- One sheet of a servo motor's stator stack, 115 long; 230 a motor, 1,150,000 a year.
- All sizes are from the shaft axis.
- Outside: the stack is shrunk into an aluminium bore, 78 JS7, and must stay tight with the aluminium at 90 °C.
- Inside: a six-pole magnet rotor, 42 across, with about 0.82 T over its poles and 150 Hz at full speed. Leave at least 0.4 of air a side.
- Winding: 18 straight slots, each for 40 wires of 0.75 and a 0.25 liner. Wires enter from the bore.
- A 3 mm pin stands 2 mm into the housing's bore at the bottom and guides the stack.
- The sheets must hold together as one stack before winding.

At over a million sheets a year this is work for a progressive die, in M400-50A, 0.5 thick to keep eddy losses down at 150 Hz.

The bore is 43, for 0.5 of air. A slot pitch there is 7.5, so a parallel tooth 3.9 wide carries 0.82 × 7.5 / 3.9 = 1.6 T, near what this steel takes comfortably. The slot has a round bottom of 3.2 radius and about 53 mm² of area, a third of it copper. Behind it 6.2 of yoke remains after grinding. The mouth is 2.2 wide, so the wires pass a few at a time.

Six half-round notches outside take weld seams below the surface. They lie behind teeth, where the yoke is deepest, and so does the 3.3 notch for the pin.

Stamped edges don't line up well enough for a shrink fit, so the welded stack is ground to 78.1 js6. At least 0.0755 of interference is left, which lasts to about 105 °C.

The model shows the sheet as stamped, 78.4 across, with 0.15 a side to grind away. Stamped at 78.1 it would leave nothing to grind, and truing the stack would eat up the 0.1 of interference. The notches are placed for the ground size, so the weld notches are still 1 deep after grinding.

The model, in build123d:

```python
"""Stator lamination."""

from math import cos, radians, sin, tan
from build123d import *

SHEET_T = 0.5
STATOR_D, STATOR_BORE, STATOR_SHRINK = 78, 43, 0.1  # the welded stack is ground to size; the housing keeps its grip up to 105 C at least
GRIND_STOCK = 0.15  # a side, on the sheet as stamped
SLOTS, TOOTH_W, SLOT_R, SLOT_MOUTH, SLOT_TOP = 18, 3.9, 3.2, 2.2, 22.5
SLOT_PITCH = 360 / SLOTS
SLOT_CENTRE = (SLOT_R + TOOTH_W / 2) / sin(radians(SLOT_PITCH / 2))
WELD_NOTCHES, WELD_NOTCH_D = 6, 2
PIN_NOTCH_W, PIN_NOTCH_H, PIN_NOTCH_R = 3.3, 2.3, 0.3


def polar(radius, angle):
    return radius * cos(radians(angle)), radius * sin(radians(angle))


def flipped(places):
    return [(x, -y) for x, y in places]


def slot_half(x, inset):
    """Half the width between the parallel teeth, less a lining."""
    return x * tan(radians(SLOT_PITCH / 2)) - (TOOTH_W / 2 + inset) / cos(radians(SLOT_PITCH / 2))


def slot_outline(inset, top, z=0, crown=0):
    """The slot on +x, less a lining: a round bottom, flanks that run on through the (x, inset) of top, and a flat end, or one arched out to crown."""
    radius, (c, s) = SLOT_R - inset, polar(1, SLOT_PITCH / 2)
    flank = [(SLOT_CENTRE - radius * s, radius * c), *[(x, slot_half(x, lining)) for x, lining in top]]
    with BuildSketch(Plane.XY.offset(z)) as slot:
        with BuildLine():
            Polyline(*flank)
            Polyline(*flipped(flank))
            if crown:
                ThreePointArc(flank[-1], (crown, 0), flipped(flank)[-1])
            else:
                Line(flank[-1], flipped(flank)[-1])
            ThreePointArc(flipped(flank)[0], (SLOT_CENTRE + radius, 0), flank[0])
        make_face()
    return slot.sketch


slot, outside = slot_outline(0, [(SLOT_TOP, 0)]), (STATOR_D + STATOR_SHRINK) / 2
with BuildPart() as lamination:
    with BuildSketch():
        Circle(outside + GRIND_STOCK)  # the notches keep to the ground size
        Circle(STATOR_BORE / 2, mode=Mode.SUBTRACT)
        with PolarLocations(0, SLOTS):
            add(slot, mode=Mode.SUBTRACT)
        with PolarLocations(SLOT_TOP, SLOTS):
            Rectangle(4, SLOT_MOUTH, mode=Mode.SUBTRACT)
        with PolarLocations(outside, WELD_NOTCHES, SLOT_PITCH / 2):
            Circle(WELD_NOTCH_D / 2, mode=Mode.SUBTRACT)
        with Locations((0, -STATOR_D / 2)):
            RectangleRounded(PIN_NOTCH_W, 2 * PIN_NOTCH_H, PIN_NOTCH_R, mode=Mode.SUBTRACT)
    extrude(amount=SHEET_T)

result = lamination.part
```
